Design the wall-side half of a towel rail's control housing. Measure x from its open end, and depth from the tube's axis, where the halves meet.

The front half is 36 mm across and 125 mm long. It carries the switch, whose terminals reach 7.6 mm past the axis into this half, from x = 82 to 101. It has a tongue 1.3 wide and 0.8 high, centred 1.85 mm inside the outline, and takes four 2.9 × 13 tapping screws at x = 40 and 114, 10 mm either side, which need 9.8 mm of bite. Between the halves go a silicone strip, 1 × 2 mm, joined to a 3 mm ring round the tube at x = 4.65, and a 3 × 1.2 O-ring on each screw.

The painted 24 mm tube ends at x = 32 and has a 6 mm hole at x = 14. An earth tab, 6 wide and 1.5 thick, lies on its back from x = 20; from x = 41 to its end at x = 51 it is an eye 10 wide.

The 6.5 mm cord leaves toward the wall, 76 mm away, through a grommet for a 9 mm hole in a 2.5 mm wall. Inside bend: 3 cord diameters or more. Pull: 60 N, held by a bar on two screws 14 mm apart. Mains, splashes.

The cord settles the shape. Three diameters inside the bend means a 23 mm radius on its centre line, more than a 36 mm housing has room for behind the switch. A cone-shaped spout therefore stands out at the back, to 31 mm from the axis, and the cord turns inside it. Its end wall is 2.5 mm thick with a 9 mm hole for the grommet.

Before the bend, two ribs 3.8 mm apart back the cord, and two bosses take the clamp bar's screws. The clamp, not the grommet, meets the 60 N.

The shell is injection moulded in flame-retardant PC-ABS, parted at the seam. A groove 1.6 wide and 2.3 deep holds the strip; with the tongue in, 1.5 mm of height is left, a squeeze of 25%. The groove runs out into the ring's seat, so strip and ring join without a gap.

Screw heads sit in wells on 3.2 mm floors, which leaves the 9.8 mm of bite. Seats 0.95 mm deep squeeze the O-rings by 21%. A hollow peg enters the tube's hole, and the inner rib is cut away for the earth tab.

The part in FreeCAD (millimetres):

```python
"""Rear shell."""

import math

import FreeCAD as App
import Part
from FreeCAD import Vector

DRAFT = 1
TUBE_D = 24
TUBE_WALL = 1
TUBE_R, BORE_R = TUBE_D / 2, TUBE_D / 2 - TUBE_WALL
MOUTH_X = 163
HOUSING_X, HOUSING_L, HOUSING_R = 131, 125, 18
WALL, RIM, RIB, RIB_X, COLLAR_R = 2.5, 3.6, 1.5, 28.5, TUBE_R + 0.2
RING_CORD, RING_GROOVE, RING_SEAT_R = 3, 4.3, 14.5  # the gasket's collar is squeezed 19% on the coated tube
RING_X = WALL + RING_GROOVE / 2
SEAM_IN = 1.85
GROOVE = (1.6, 2.3)
PEG_X = 14
PEG_D = 5.7
PILLAR_XS = (40, 114)
PILLAR_Y = 10
WELL_D = 6
WELL_FLOOR = 3.2
SEAL_SEAT = (5.8, 0.95)
PILLARS = [(x, side * PILLAR_Y) for x in PILLAR_XS for side in (-1, 1)]
PILOT_D, PILOT_L, SCREW_CLEAR = 2.3, 12.2, 3.2  # for 2.9 mm tapping screws
STRAP_W = 6
STRAP_T = 1.5
CORD_BEND_R = 23
CORD_HOLE = 9
GROMMET_GRIP = 2.5
GROMMET_BARB = 1.5
CLAMP_X = 60
CLAMP_Z = 1.5
CLAMP_PITCH = 14
CLAMP_W = 7
CLAMP_BOSS_D = 6.5
CORD_GAP = 5.5
ANVIL_PITCH = 3.8
CLAMP_BOSSES = [(CLAMP_X, side * CLAMP_PITCH / 2) for side in (-1, 1)]
CORD_X, CORD_Z = CLAMP_X + CLAMP_W / 2 + CORD_BEND_R, CLAMP_Z + CORD_GAP / 2
GROMMET_Z = CORD_Z + CORD_BEND_R + GROMMET_BARB
SPOUT_R, SPOUT_TAPER, SPOUT_ROOT_Z = 9, 9, 11  # the cone on the rear shell in which the cord turns


def lying_cylinder(radius, length, x):
    """A cylinder along the tube's axis, centred at x."""
    cylinder = Part.makeCylinder(radius, length, Vector(0, 0, -length / 2))
    return cylinder.rotated(Vector(0, 0, 0), Vector(0, 1, 0), 90).translated(Vector(x, 0, 0))


def half_barrel(radius, x0, x1, half_width=2 * HOUSING_R):
    """Half a cylinder on the seam, with draft on its ends and on any flats at its sides."""
    middle = (x0 + x1) / 2
    height = radius + 1
    inset = height * math.tan(math.radians(DRAFT))
    envelope = Part.makeWedge(
        x0, 0, -half_width, -half_width + inset, x0 + inset,
        x1, height, half_width, half_width - inset, x1 - inset,
    ).rotated(Vector(0, 0, 0), Vector(1, 0, 0), 90)
    return lying_cylinder(radius, x1 - x0 + 2, middle).common(envelope)


def seam(width, depth, start=RING_SEAT_R - 0.1):
    """The gasket's track: from its collar, round the far end, and back."""
    length, breadth = HOUSING_L - SEAM_IN - RING_X, 2 * (HOUSING_R - SEAM_IN)

    def rounded_block(grow):
        block = Part.makeBox(
            length + grow,
            breadth + grow,
            depth,
            Vector(RING_X - grow / 2, -(breadth + grow) / 2, 0),
        )
        uprights = [e for e in block.Edges if e.BoundBox.ZLength > depth / 2]
        return block.makeFillet(1.2 + grow / 2, uprights)

    collar = Part.makeBox(4 * RING_X, 2 * start, depth, Vector(-2 * RING_X, -start, 0))
    return rounded_block(width).cut(rounded_block(-width)).cut(collar)


def shell_blank(pillar_d, tie):
    """What both shells share: the wall, the collar's groove, two ribs round the tube, the peg and four screw pillars."""
    inner_r, flat = HOUSING_R - WALL, HOUSING_R - RIM
    peg_core = Part.makeCylinder(
        PEG_D / 2 - RIB,
        2 * (inner_r - BORE_R),
        Vector(PEG_X, 0, 2 * BORE_R - inner_r),
    )
    blank = half_barrel(HOUSING_R, 0, HOUSING_L)
    blank = blank.makeFillet(1, [e for e in blank.Edges if not isinstance(e.Curve, Part.Line)])
    blank = blank.cut(half_barrel(RING_SEAT_R, WALL, WALL + RING_GROOVE))
    blank = blank.cut(half_barrel(inner_r, WALL + RING_GROOVE + RIB, RIB_X, flat))
    blank = blank.cut(half_barrel(inner_r, RIB_X + RIB, HOUSING_L - RIM, flat))
    blank = blank.cut(lying_cylinder(COLLAR_R, 2 * (MOUTH_X - HOUSING_X), 0))
    blank = blank.fuse(bosses([(PEG_X, 0)], PEG_D, BORE_R - 0.5))
    blank = blank.cut(peg_core)
    blank = blank.fuse(bosses(PILLARS, pillar_d, 0))
    blank = blank.fuse(ribs([(x, y * 1.4) for x, y in PILLARS], tie, PILLAR_Y * 0.8, 0))
    return blank.removeSplitter()


def to_wall(features):
    """Ends features inside a shell in the wall."""
    return half_barrel(HOUSING_R - WALL / 2, 0, HOUSING_L).common(Part.makeCompound(features))


def bosses(places, d, z):
    """Round bosses from height z to the wall, with draft."""
    spread = HOUSING_R * math.tan(math.radians(DRAFT))
    return to_wall(
        [Part.makeCone(d / 2, d / 2 + spread, HOUSING_R, Vector(x, y, z)) for x, y in places]
    )


def ribs(places, length, width, z):
    """Rectangular ribs from height z to the wall, with draft."""
    spread = 2 * HOUSING_R * math.tan(math.radians(DRAFT))

    def outline(l, w, height):
        corners = [(-l / 2, -w / 2), (l / 2, -w / 2), (l / 2, w / 2), (-l / 2, w / 2), (-l / 2, -w / 2)]
        return Part.makePolygon([Vector(x, y, height) for x, y in corners])

    rib = Part.makeLoft(
        [outline(length, width, 0), outline(length + spread, width + spread, HOUSING_R)],
        True,
        True,
    )
    return to_wall([rib.translated(Vector(x, y, z)) for x, y in places])


def cones(places, r1, r2, height, z):
    """Upright cones that stand at height z."""
    return [Part.makeCone(r1, r2, height, Vector(x, y, z)) for x, y in places]


def cylinders(places, radius, height, z):
    """Upright cylinders that stand at height z."""
    return [Part.makeCylinder(radius, height, Vector(x, y, z)) for x, y in places]


def spout(inset):
    """The cone in which the cord turns toward the grommet, or with an inset the room inside it."""
    height = GROMMET_Z + GROMMET_GRIP - inset - SPOUT_ROOT_Z
    root_r = SPOUT_R - inset + height * math.tan(math.radians(SPOUT_TAPER))
    return Part.makeCone(root_r, SPOUT_R - inset, height, Vector(CORD_X, 0, SPOUT_ROOT_Z))


# Carries the screw wells, a gap for the earth tab and its weld, and the cord's spout and anvils
cord_hole = Part.makeCylinder(CORD_HOLE / 2, 4 * WALL, Vector(CORD_X, 0, GROMMET_Z - 2 * WALL))
tab_gap = Part.makeBox(
    6,
    STRAP_W + 4,
    TUBE_R + STRAP_T + 0.5,
    Vector(RIB_X - 3, -(STRAP_W + 4) / 2, 0),
)
anvils = ribs(
    [(CLAMP_X + side * ANVIL_PITCH / 2, 0) for side in (-1, 1)],
    RIB,
    CLAMP_PITCH,
    CLAMP_Z + CORD_GAP,
)
screw_holes = cylinders(PILLARS, SCREW_CLEAR / 2, 8, WELL_FLOOR - 4)
seal_seats = cylinders(PILLARS, SEAL_SEAT[0] / 2, SEAL_SEAT[1], 0)

shell = spout(0)
shell = shell.makeFillet(1.5, [max(shell.Edges, key=lambda e: e.CenterOfMass.z)])
shell = shell.cut(half_barrel(HOUSING_R - WALL / 2, 0, HOUSING_L))
shell = shell.fuse(shell_blank(WELL_D + 2 * RIB, 5))
shell = shell.cut(spout(WALL))
shell = shell.cut(cord_hole)
shell = shell.cut(tab_gap)
shell = shell.fuse(anvils)
shell = shell.fuse(bosses(CLAMP_BOSSES, CLAMP_BOSS_D, CLAMP_Z))
shell = shell.cut(cones(PILLARS, WELL_D / 2, WELL_D / 2 + 0.3, HOUSING_R, WELL_FLOOR))
shell = shell.cut(screw_holes)
shell = shell.cut(seal_seats)
shell = shell.cut(cones(CLAMP_BOSSES, PILOT_D / 2 + 0.05, PILOT_D / 2 - 0.05, PILOT_L, CLAMP_Z))
shell = shell.cut(seam(GROOVE[0], GROOVE[1], TUBE_R + RING_CORD / 2))

result = shell.removeSplitter()
Part.show(result)
```
